Two of these pieces, 3.4 mm apart, form a balance beam that divides a cord's pull between two pairs of prosthetic fingers. With the 3.9 mm pivot stud as origin, x toward the little finger and y toward the wrist, the beam carries two 10 mm sheaves at (-7, -6) and (19, -6). Guard pins stand at (-7, 1.25) and (19, 1.25); all four pins are 3.9 mm thick between the plates and have 3.05 mm ends. The 0.8 mm tendons must not slip off sideways. At rest the beam has to lean against a 4.9 mm post centred at (-7, 9.5), and from there it swings 40° away. The cord pulls on the stud with up to 280 N, which the far sheave may have to answer alone, and there is some water about. 200 pieces a year.

With all the holes in one plane, a flat plate is enough. I cut it by laser from 1.5 mm aluminium 6061-T6, which yields at 276 MPa, and ream the holes, because the pins are pressed in and the stud must run true.

Round each sheave the outline has a 6 mm radius, 1 mm more than the sheave. The two plates then act as cheeks that keep the tendon in its groove. An ear with a 3.2 mm end radius reaches up to y = 7.05, where the post's underside lies, and gives the beam its rest.

The hardest case is the far sheave alone, with the ear pressed against the post: 140 N per plate, 19 mm from the stud. Round the stud's hole the plate is at least 9 mm deep. Less the 4 mm hole, that gives 2660 N mm × 4.5 / 83 mm⁴ = 144 MPa, about half of yield.

CAD program (build123d, mm):

```python
"""Beam plate."""

import math
from build123d import *

PIN_D = 3
RUN = 0.1  # play of a running or bonded fit
BEAM_AT = (-4, -3.5, -45)
BEAM_AXLES = [(-7, -6), (19, -6)]
BEAM_T = 1.5
BEAM_HUB_R = 4.5
BEAM_END_R = 3.2
BEAM_CHEEK_R = 6
GUARD_OFFSET = 7.25  # a second axle stands 0.3 over each sheave's rim, so that a slack cord stays in its groove
STUD_D = 4
THUMB_POST_D = 5
THUMB_POST_AT = (-11, 2.5, -35.5)


def polar(r, angle):
    return Vector(r * math.cos(math.radians(angle)), r * math.sin(math.radians(angle)))


def belt(*circles):
    """The outline that a belt takes round circles (x, y, r), listed anticlockwise."""
    runs = []
    for (x0, y0, r0), (x1, y1, r1) in zip(circles, circles[1:] + circles[:1]):
        runs.append(math.degrees(math.atan2(y1 - y0, x1 - x0) - math.acos((r0 - r1) / math.hypot(x1 - x0, y1 - y0))))
    edges = []
    for k, (x, y, r) in enumerate(circles):
        arrive, leave, (xn, yn, rn) = runs[k - 1], runs[k], circles[(k + 1) % len(circles)]
        edges.append(Edge.make_three_point_arc(*(Vector(x, y) + polar(r, arrive + (leave - arrive) % 360 * f) for f in (0, 0.5, 1))))
        edges.append(Edge.make_line(Vector(x, y) + polar(r, leave), Vector(xn, yn) + polar(rn, leave)))
    return Face(Wire(edges))


BEAM_GUARDS = [(x, y + GUARD_OFFSET) for x, y in BEAM_AXLES]


def beam_outline():
    """Its cheeks stand out beyond the sheaves. The ear lies against the thumb's post until index and middle finger are held back."""
    hub, (short, long), guard = (0, 0, BEAM_HUB_R), ((*at, BEAM_CHEEK_R) for at in BEAM_AXLES), (*BEAM_GUARDS[1], BEAM_END_R)
    ear = (THUMB_POST_AT[0] - BEAM_AT[0], THUMB_POST_AT[2] - BEAM_AT[2] - (THUMB_POST_D - RUN) / 2 - BEAM_END_R, BEAM_END_R)
    with BuildSketch() as outline:
        add([belt(short, hub, ear), belt(hub, guard), belt(long, guard)])
    return outline.sketch


with BuildPart() as plate:
    with BuildSketch():
        add(beam_outline())
    extrude(amount=BEAM_T)
    Hole(STUD_D / 2)
    with Locations(*BEAM_AXLES, *BEAM_GUARDS):
        Hole(PIN_D / 2)

result = plate.part
```
